Needed 2,000 times a year, this part carries the upright spindle of a pump rotor and keeps spilt liquid from its bearings. Measured up from the deck it stands on, it takes two 608 bearings (22 x 8 x 7) with a 6 mm spacer between them, which the edge of an 18 mm deck hole closes from below, and a 12 x 16 x 3 shaft seal above them. Three M3 screws come up through the deck on a 37 mm circle, a 48 mm opening in the cover leaves 9 mm of height for a foot, and above that a plastic tower with a 28 mm bore surrounds the housing up to 23, to be sealed with an O-ring of 1.5 mm cord; the rotor's disc turns from 24.5 up, and its tubes push sideways with up to 200 N at 39.

The side load acts well above the bearings, so they work hard: the upper one takes about 200 x (39 - 3.5) / 13 = 550 N. Both need one true bore, so I turn the housing from 6061 aluminium and cut both seats in a single pass.

The 22 mm bore is 20.1 mm deep for a stack of 20 mm. The deck closes it without squeezing the bearings. Above it a lip with a 16 mm mouth holds the stack down and takes the shaft seal.

The barrel is 27.96 mm across, to slide into the 28 mm tower. It is 23.5 mm high, which puts its rim 0.5 mm above the tower and 1 mm below the disc. A groove 2 mm wide and 1.2 mm deep, 19 mm up, squeezes the 1.5 mm cord by about a fifth. The flange is 46 mm across and 6 mm thick, with three M3 threads, and passes through the cover's opening.

The part in FreeCAD (millimetres):

```python
"""Bearing housing. The outer rings are a push fit between its lip and the deck. The lip takes the shaft seal, and stands above the base's tower"""

import FreeCAD as App
import Part
from FreeCAD import Vector
from math import cos, radians, sin


def polar(r, angle, about=(0, 0)):
    return about[0] + r * cos(radians(angle)), about[1] + r * sin(radians(angle))


BEARING_OD = 22
BEARING_W = 7
BEARING_GAP = 6
BEARING_FLOAT = 0.1
BEARING_STACK = 2 * BEARING_W + BEARING_GAP
HOUSING_D, HOUSING_FLANGE, HOUSING_LIP, HOUSING_MOUTH = 28, (46, 6), 3.5, 16
HOUSING_H = BEARING_STACK + HOUSING_LIP
GROOVE = (2, 1.2)
HOUSING_GROOVE = 19
HOUSING_SCREWS = [polar(18.5, a) for a in (60, 180, 300)]


def ends(part):
    """The edges of a part's lowest and highest face."""
    circles = [e for e in part.Edges if isinstance(e.Curve, Part.Circle)]
    levels = [e.CenterOfMass.z for e in circles]
    low, high = min(levels), max(levels)
    return [e for e, z in zip(circles, levels) if z < low + 1e-4 or z > high - 1e-4]


def make_ring(outer, inner, high):
    return Part.makeCylinder(outer / 2, high).cut(Part.makeCylinder(inner / 2, high))


(flange, thick), (wide, deep) = HOUSING_FLANGE, GROOVE
housing = Part.makeCylinder(flange / 2, thick)
housing = housing.fuse(Part.makeCylinder(HOUSING_D / 2 - 0.02, HOUSING_H)).removeSplitter()
housing = housing.cut(Part.makeCylinder(BEARING_OD / 2, BEARING_STACK + BEARING_FLOAT))
housing = housing.makeChamfer(0.5, ends(housing))
housing = housing.cut(Part.makeCylinder(HOUSING_MOUTH / 2, HOUSING_H))

groove = make_ring(HOUSING_D, HOUSING_D - 2 * deep, wide)
housing = housing.cut(groove.translated(Vector(0, 0, HOUSING_GROOVE - wide / 2)))

for x, y in HOUSING_SCREWS:  # M3
    housing = housing.cut(Part.makeCylinder(1.5, thick, Vector(x, y, 0)))

result = housing
Part.show(result)
```
